Each side brush of a sweeper hangs on an arm that swings inward when it meets a kerb. Design the arm's beam.

Datum: the vertical pivot axis, at the underside of the motor's plate.
- A 22 mm steel boss on the pivot axis is joined to the beam.
- The motor's plate is joined on top, from 65 mm ahead of the pivot.
- The brush's spindle is 210 mm ahead and 30 mm outboard. The motor's nose, 70 mm in diameter, hangs below the plate there.
- A fixed strap passes 35 mm below the datum.
- Sixty millimetres ahead and 15 mm down, a stop bolt presses on one side. On the other a spring, 40 mm long as fitted, bears against a cheek 55 mm from the axis. A 10 mm pin through the beam centres the spring.

On a hard bump the brush, motor and plate load the spindle with 270 N vertically. Build 400 a year, usable left and right.

Square tube gives flat faces to the plate above and to the stop and spring at the sides, so no pads are needed. The spring fixes the width: 55 mm to the cheek less 40 mm of spring leaves 15 mm from the axis, so the tube is 30 mm wide. At 30 mm high it also clears the strap by 5 mm.

The bump bends it most at the pivot: 270 N x 210 mm = 57 N m. There a 22.25 mm hole for the boss cuts most of the top and bottom walls away. With 2 mm walls, and the welded boss ignored, the section modulus left is about 700 mm³, so the stress is 81 MPa. S235 stands that well.

The tube is sawn to 175 mm, 20 mm behind the pivot and 155 mm ahead, which ends it over 20 mm short of the motor's nose. A 10 mm cross hole takes the spring's pin. Both holes go right through, so the beam has no hand. It is powder coated after welding.

CAD program (build123d, mm):

```python
"""Brush arm. The origin lies on the pivot axis at the tube's mid-height, 15 mm below the datum; ahead is -y."""

import math
from build123d import *

ARM_TUBE = (30, 30, 2)
YIELD_Y = -810
SPRING_Y = -870
CUT = Mode.SUBTRACT


def level(z):
    return Plane.XY.offset(z)


def side(x):
    """Sketch plane (y, z) at x, facing +x."""
    return Plane.YZ.offset(x)


def front(y):
    """Sketch plane (x, z) at y, facing -y."""
    return Plane.XZ.offset(-y)


def rect(u0, u1, v0, v1, r=0):
    return [(u0, v0, r), (u1, v0, r), (u1, v1, r), (u0, v1, r)]


def centred(w, h, r=0, at=(0, 0)):
    return rect(at[0] - w / 2, at[0] + w / 2, at[1] - h / 2, at[1] + h / 2, r)


def outline(corners):
    """The face inside a polygon whose corners are rounded."""
    points, marks, edges = [Vector(*c[:2]) for c in corners], [], []
    for k, (p, corner) in enumerate(zip(points, corners)):
        r = corner[2] if len(corner) > 2 else 0
        a, b = (points[k - 1] - p).normalized(), (points[(k + 1) % len(points)] - p).normalized()
        half = math.radians(a.get_angle(b)) / 2
        marks.append([p + a * r / math.tan(half), p + (a + b).normalized() * (r / math.sin(half) - r), p + b * r / math.tan(half)] if r else [p])
    for mark, following in zip(marks, marks[1:] + marks[:1]):
        if len(mark) == 3:
            edges.append(Edge.make_three_point_arc(*mark))
        if (following[0] - mark[-1]).length > 1e-6:
            edges.append(Edge.make_line(mark[-1], following[0]))
    return Face(Wire(edges))


def disc(d, at=(0, 0)):
    return Face(Wire.make_circle(d / 2, Plane((*at, 0))))


def pad(plane, sketch, amount, mode=Mode.ADD):
    """Extrudes an outline or a face from a plane."""
    extrude(plane * (outline(sketch) if isinstance(sketch, list) else sketch), amount, dir=plane.z_dir, mode=mode)


def bosses(plane, points, d, amount, mode=Mode.ADD):
    extrude([plane * disc(d, p) for p in points], amount, dir=plane.z_dir, mode=mode)


def holes(plane, points, d, depth):
    bosses(plane, points, d, depth, CUT)


def box_tube(plane, section, length):
    w, h, wall = section
    pad(plane, centred(w, h, 1.5 * wall), length)
    pad(plane, centred(w - 2 * wall, h - 2 * wall, 0.5 * wall), length, CUT)


with BuildPart() as arm:
    box_tube(front(20), ARM_TUBE, 175)
    holes(level(-15), [(0, 0)], 22.25, 30)
    holes(side(-15), [(SPRING_Y - YIELD_Y, 0)], 10, 30)

result = arm.part
```
